Job: carry the nut of a lead screw up and down, and move the lever that sets a mower's cutting height. Datum: ground under the rear axle; X forward, Y left, Z up, mm, at mid travel. It moves 20 mm up and 20 down at 3 mm/s.

- Nut: at (108, 90), body 10.2 across, flange top at Z 182 with four M3 threads on a 16 circle.
- Guide: a fixed 8 mm steel rod at (122, 59).
- Lever: its slot lies at X 140, Z 175, between Y 46 and 49.5, and needs a 5 × 16 steel pin that reaches at least 3 mm into it.
- Home sensor above: wants an 8 × 3 ring magnet at (88, 70), with a 2.9 screw.
- Stops: a frame boss round the rod with its top at Z 150, and a post above at (122, 72) that ends at Z 205.5.

The drive gives up to 120 N. It runs dry in a closed housing. 4,000 a year.

It slides on steel without grease, so I mould it in acetal. A 3.5 mm plate joins the four points and lies on the nut's flange, with clearance holes for the M3 screws.

The rod runs in a sleeve 22 mm long, from Z 170 to 192. Its bore has a true land of 3 mm at 8.2 mm and opens toward both ends, so that the cores draw. The sleeve's foot meets the frame after 20 mm of travel down, and the plate meets the post after 20 mm up. No other stops are needed.

A leg hangs down beside the lever and holds the steel pin. The hole is 4.92 mm for a press fit and 12 mm deep, so about 4 mm of the pin stands out and fills 3.2 mm of the 3.5 mm lever. One side pin forms this hole. The leg is cored from above to keep its walls even. A small boss takes the magnet's screw.

CAD program (build123d, mm):

```python
"""Height carriage."""

import math
from build123d import *

DRAFT = 1
FAR = 700  # beyond the mower, for cutters


def rounded_corners(points, grow):
    """Each corner of an outline that is moved outward by grow: its place, its radius, the ways in and out, and the angle between them."""
    corners = [Vector(p[0], p[1]) for p in points]
    turn = math.copysign(1, sum(a.cross(b).Z for a, b in zip(corners, corners[1:] + corners[:1])))
    for k, p in enumerate(corners):
        come, go = (p - corners[k - 1]).normalized(), (corners[(k + 1) % len(corners)] - p).normalized()
        bend = math.atan2(come.cross(go).Z, come.dot(go))
        out = Vector(come.Y + go.Y, -come.X - go.X).normalized() * turn
        p += out * (grow / math.cos(bend / 2))
        radius = points[k][2] if len(points[k]) > 2 and abs(bend) > 0.01 else 0
        yield p, radius and max(radius + grow * turn * math.copysign(1, bend), 0.3), come, go, bend


def outline(points, grow=0):
    """A closed outline through (u, v) or (u, v, corner radius), moved outward by grow."""
    marks = []
    for p, radius, come, go, bend in rounded_corners(points, grow):
        back = radius * math.tan(abs(bend) / 2)
        marks.append((p - come * back, p + (go - come).normalized() * (radius / math.cos(bend / 2) - radius), p + go * back) if radius else (p,))
    edges = []
    for mark, nxt in zip(marks, marks[1:] + marks[:1]):
        edges += [Edge.make_three_point_arc(*mark)] if len(mark) == 3 else []
        edges += [Edge.make_line(mark[-1], nxt[0])] if (mark[-1] - nxt[0]).length > 1e-4 else []
    return Wire(edges)


def box_plan(x0, x1, y0, y1, radius=0):
    return [(x0, y0, radius), (x1, y0, radius), (x1, y1, radius), (x0, y1, radius)]


def prism(points, z0=-FAR, z1=FAR, grow=0, draft=0):
    """A plan outline from z0 to z1; with draft it narrows toward z1."""
    if draft:
        return Solid.make_loft([Pos(0, 0, z0) * outline(points, grow), Pos(0, 0, z1) * outline(points, grow - abs(z1 - z0) * math.tan(math.radians(draft)))], ruled=True)
    return Solid.extrude(Pos(0, 0, z0) * Face(outline(points, grow)), (0, 0, z1 - z0))


def turned(points):
    """An (r, z) outline revolved about Z."""
    return Solid.revolve(Plane.XZ * Face(outline(points)), 360, Axis.Z)


def post(d, z0, z1, x=0, y=0, draft=0):
    """A round post, d across at z0; with draft it narrows toward z1."""
    if draft:
        return Pos(x, y) * turned([(0, z0), (d / 2, z0), (d / 2 - abs(z1 - z0) * math.tan(math.radians(draft)), z1), (0, z1)])
    return Solid.make_cylinder(d / 2, abs(z1 - z0), Plane((x, y, min(z0, z1))))


def moulded_bore(d, z0, land, z1, x=0, y=0):
    """A bore with a true land of 3 mm from the height land, which opens toward both ends with draft."""
    rows = [(z0, land - z0), (land, 0), (land + 3, 0), (z1, z1 - land - 3)]
    return Pos(x, y) * turned([(0, z0), *dict.fromkeys((d / 2 + far * math.tan(math.radians(0.55)), z) for z, far in rows), (0, z1)])


def cut(*tools):
    add(list(tools), mode=Mode.SUBTRACT)


def ring_of(count, radius, start=0):
    return [(radius * math.cos(math.radians(start + k * 360 / count)), radius * math.sin(math.radians(start + k * 360 / count))) for k in range(count)]


SMALL_BOSS = 6
SMALL_PILOT = 2.3


def side_pin(d, x, z, y0, y1):
    return Solid.make_cylinder(d / 2, abs(y1 - y0), Plane((x, min(y0, y1), z), z_dir=(0, 1, 0)))


ARM_X = 52
ARM_Z = (140, 175)
LIFT_AT = (108, 90)
LIFT_ROD = (122, 59)
ROD_D = 8
HOME_MAGNET = (88, 70)
CARRIAGE_Z, CARRIAGE_SLEEVE = (182, 185.5), (170, 192)
LEVER_Y, LEVER_REACH, LEVER_PIN_D, LEVER_PIN_SEAT = (46, 49.5), 88, 5, 12
NUT_PCD = 16


def carriage_blank():
    (x, y), (low, high), leg, side = LIFT_AT, CARRIAGE_Z, ARM_X + LEVER_REACH, LEVER_Y[1] + 0.7
    back = side + LEVER_PIN_SEAT + 2.5
    with BuildPart() as p:
        add(prism([(x + 12, y + 13, 10), (x - 13, y + 13, 10), (HOME_MAGNET[0] - 8, HOME_MAGNET[1] - 6, 6), (LIFT_ROD[0] - 8, side, 4), (leg + 5, side), (leg + 5, back + 2, 2)], low, high))
        add([post(13, high, CARRIAGE_SLEEVE[1], *LIFT_ROD, 1), post(13, low, CARRIAGE_SLEEVE[0], *LIFT_ROD, 1), post(SMALL_BOSS + 0.5, low, low - 3.5, *HOME_MAGNET, 1)])
        add(prism(box_plan(leg - 5, leg + 5, side, back), low, ARM_Z[1] - 5, draft=0.6))
        cut(prism(box_plan(leg - 2.3, leg + 2.3, side + 2.7, back - 2.7, 1), high + 1, ARM_Z[1] + 5, draft=DRAFT))
        cut(post(10.4, 170, 200, x, y), moulded_bore(ROD_D + 0.2, 160, low, 200, *LIFT_ROD), post(SMALL_PILOT, 170, 200, *HOME_MAGNET), *(post(3.4, 170, 200, x + u, y + v) for u, v in ring_of(4, NUT_PCD / 2)))
    return p.part


def carriage_core():
    return side_pin(LEVER_PIN_D - 0.08, ARM_X + LEVER_REACH, ARM_Z[1], LEVER_Y[1] + 0.8 + LEVER_PIN_SEAT, 0)


with BuildPart() as p:
    add(carriage_blank())
    cut(carriage_core())

result = p.part
```
